- Housing of an axial fan in a switch. It carries the motor, guides the air, and is the middle of a clamped stack.
- Envelope of a standard fan: 80 x 80 x 38 mm, with holes on a 71.5 mm square for M3 screws that clamp with 420 N each.
- Datum: the outlet face, on the axis.
- Motor: base 34 mm across, three M2.5 threads on a 24 mm circle, one of them straight above the axis, 32 W, 110 g. Four 1.5 mm leads come out in a row, 11 mm below the axis.
- Impeller: 74.6 mm across, hub 40 mm, from 15 to 37.5 mm above the datum, 11,000 rpm anticlockwise seen from the inlet, five blades.
- Neighbours on both faces have 2 mm dowels, 2 mm long, 36.5 mm above the axis and 29 mm left and right.
- Air in at 45 °C; V-0.
- Quantity: 50,000 a year.

The frame must stay round beside a warm motor and carry the stack's clamping, so it is moulded in PBT-GF30 V0.

The bore's radius is 38 mm at the throat, 0.7 mm outside the blade tips, and flares towards both faces. Round the blades the barrel wall is 1.6 to 1.8 mm. Two flanges and four 7.8 mm posts make the square. The clamp load puts about 420 / 31 mm² = 14 MPa in a post. Four slides form the waist between the flanges.

Nine cambered vanes carry the motor seat and turn the swirl along the axis. Nine shares no factor with the five blades, so the blades do not all pass vanes at once. The vanes end 14 mm above the datum, 1 mm below the impeller.

The seat has a 2.5 mm floor, a recess 0.3 mm wider than the motor's base, three screw holes and an 8 x 3 mm slot for the leads. Dowel sockets on both faces are 2.16 mm wide and 2.3 mm deep.

The part in CadQuery (millimetres):

```python
"""Fan frame."""

from math import sqrt
import cadquery as cq

SIZE, FAN_DEPTH, HOLE_PITCH = 80, 38, 71.5  # standard fan 80 x 38
CORNER = HOLE_PITCH / 2
WALL, DRAFT = 2, 0.75
DOWELS, DOWEL_D, DOWEL_H = [(29, 36.5), (-29, 36.5)], 2, 2  # the neighbours fit the frame one way only
FRAME_R, FLANGE, POST_D, POST_HOLE = 4.25, 4, 7.8, 4.1
BARREL, FLARE, THROAT_Z = 39.8, 44.6, 14
BORE, OUTLET, INLET = 38, 43.3, 41.5  # radii
BORE_FLATS = [(0, 77.2), (THROAT_Z, 76.4), (FAN_DEPTH, 77.2)]  # z and width across the sides
VANES, VANE_LEAN, VANE_LAND, SEAT_FLOOR = 9, 20, 1.2, 2.5
VANE_BACK = [(3, 0), (1.4, 7), (-2.8, THROAT_Z)]  # it meets the swirl at 40 degrees
VANE_FACE = [(-3.9, THROAT_Z), (-0.6, 7), (2, 0)]
HUB_R = 20
MOTOR_BASE = 34
MOTOR_PCD = 24
MOTOR_SCREW = 2.5
LEAD_Z = -11
LEAD_SLOT = (8, 3)


def venturi():
    """The bore of the frame, which flares into the corners at both ends."""
    bore = (
        cq.Workplane("XZ")
        .polyline([(0, 0), (OUTLET, 0), (BORE, THROAT_Z), (BORE + 0.25, FAN_DEPTH - FLANGE), (INLET, FAN_DEPTH), (0, FAN_DEPTH)])
        .close()
        .revolve(360, (0, 0, 0), (0, 1, 0))
    )
    sections = [cq.Workplane("XY", origin=(0, 0, z)).rect(side, side).val() for z, side in BORE_FLATS]
    return bore.intersect(cq.Workplane(obj=cq.Solid.makeLoft(sections, True)))


def vane(over=False):
    """One cambered guide vane before its ends are cut, or the room over its back."""
    profile = cq.Workplane("YZ").moveTo(*VANE_BACK[0]).threePointArc(*VANE_BACK[1:])
    if over:
        land = VANE_BACK[0][0] + VANE_LAND
        profile = profile.lineTo(land + 0.4, THROAT_Z).lineTo(land, 0)
    else:
        profile = profile.lineTo(*VANE_FACE[0]).threePointArc(*VANE_FACE[1:])
    return (
        profile.close()
        .extrude(30)
        .rotate((0, 0, 0), (0, 0, 1), VANE_LEAN)
        .translate((HUB_R - 3, 0, 0))
    )


def make_fan_frame():
    throat = cq.Workplane("XY", origin=(0, 0, THROAT_Z))

    # they give seat and bore their draft over a vane
    channel = throat.circle(BORE - 0.1).extrude(-THROAT_Z, taper=DRAFT).cut(
        cq.Workplane("XY", origin=(0, 0, THROAT_Z)).circle(HUB_R + 0.1).extrude(-THROAT_Z, taper=-DRAFT)
    )
    ends = vane(over=True).cut(channel)

    # the motor seat
    seat = cq.Workplane("XY", origin=(0, 0, THROAT_Z)).circle(HUB_R).extrude(-THROAT_Z, taper=1)
    passage = venturi().cut(seat)
    blade = vane()
    for i in range(VANES):
        angle = i * 360 / VANES
        passage = passage.cut(blade.rotate((0, 0, 0), (0, 0, 1), angle))
        passage = passage.cut(ends.rotate((0, 0, 0), (0, 0, 1), angle))

    frame = (
        cq.Workplane("XZ")
        .polyline([(0, 0), (60, 0), (60, FLANGE - 0.4), (FLARE, FLANGE), (BARREL, THROAT_Z + 1), (BARREL, FAN_DEPTH - FLANGE),
                   (60, FAN_DEPTH - FLANGE + 0.5), (60, FAN_DEPTH), (0, FAN_DEPTH)])
        .close()
        .revolve(360, (0, 0, 0), (0, 1, 0))
    )

    # corner posts, each tied to the barrel by a web
    post = (
        cq.Workplane("XY", origin=(CORNER * sqrt(2), 0, 0))
        .circle(POST_D / 2)
        .extrude(FAN_DEPTH)
        .polyline([(-0.75 * POST_D, 0), (-0.33 * POST_D, -0.37 * POST_D), (-0.33 * POST_D, 0.37 * POST_D)])
        .close()
        .extrude(FAN_DEPTH)
        .moveTo(-7, 0)
        .rect(14, WALL)
        .extrude(FAN_DEPTH)
    )
    for angle in (45, 135, 225, 315):
        frame = frame.union(post.rotate((0, 0, 0), (0, 0, 1), angle))

    outline = cq.Workplane("XY").rect(SIZE, SIZE).extrude(FAN_DEPTH).edges("|Z").fillet(FRAME_R)
    frame = frame.intersect(outline).cut(passage)

    motor = (
        cq.Workplane("XY", origin=(0, 0, SEAT_FLOOR))
        .circle(MOTOR_BASE / 2 + 0.15)
        .extrude(THROAT_Z, taper=-2)
    )
    post_holes = (
        cq.Workplane("XY", origin=(0, 0, THROAT_Z))
        .rarray(HOLE_PITCH, HOLE_PITCH, 2, 2)
        .circle(POST_HOLE / 2)
        .extrude(FAN_DEPTH - THROAT_Z, both=True, taper=-DRAFT)
    )
    motor_screws = (
        cq.Workplane("XY")
        .polarArray(MOTOR_PCD / 2, 90, 360, 3)
        .circle(MOTOR_SCREW / 2 + 0.2)
        .extrude(SEAT_FLOOR)
    )
    lead = cq.Workplane("XY").center(0, LEAD_Z).slot2D(*LEAD_SLOT).extrude(SEAT_FLOOR)
    dowels = (
        cq.Workplane("XY")
        .pushPoints([(x, y, z) for x, y in DOWELS for z in (0, FAN_DEPTH)])
        .cylinder(2 * DOWEL_H + 0.6, DOWEL_D / 2 + 0.08)
    )
    return frame.cut(motor).cut(post_holes).cut(motor_screws).cut(lead).cut(dowels)


result = make_fan_frame()
```
